Above and below the door opening of an electrical cabinet, the foam gasket has nothing to press on. Fill that gap; the same piece should serve top and bottom, 40 a year.

The cabinet's sides already turn inwards at the front and leave 780 mm between them, in 2 mm steel. Measure from the inner face of the 3 mm floor plate, upwards. The gasket's level run covers 0.5 to 15.5 mm. The roof end is the mirror image, and the two plates' inner faces are 1,494 mm apart. A mounting plate 1,380 mm high must still go in through the front afterwards. The land has to be flush with the side returns. The door presses on the foam only lightly.

The floor and roof plates could have been given a flange, but that would mean folding 3 mm plate for a light foam load. A loose strip, laser cut from S235 and welded in, is simpler and can be lined up with the side returns before it is tacked.

It is 780 mm long, to meet the returns edge to edge, and 2 mm thick like them, so front and back faces both run through. At 30 mm wide it carries the gasket with 14.5 mm to spare, which keeps the foam clear of the inner edge. Two strips leave an opening 1,494 − 60 = 1,434 mm high, and the 1,380 mm plate passes with 27 mm at each end. It needs no holes and has no handed side.

The model, in OpenSCAD:

```openscad
// Cabinet lip. It is drawn flat and centred on the origin: X runs across the cabinet and Y up it.
// For the lower strip, the floor plate's inner face is at y = -15. The front face, which bears the gasket, is z = 0.

$fn = 96;

SHEET = 2;
CABINET_X = [2955, 3795];

CABINET_HALF = (CABINET_X[1] - CABINET_X[0]) / 2;
CABINET_LIP = 30;

// above and below the opening, so that the gasket has a land all round
module cabinet_lip() {
    translate([-(CABINET_HALF - CABINET_LIP), -CABINET_LIP / 2, 0])
        cube([2 * (CABINET_HALF - CABINET_LIP), CABINET_LIP, SHEET]);
}

cabinet_lip();
```
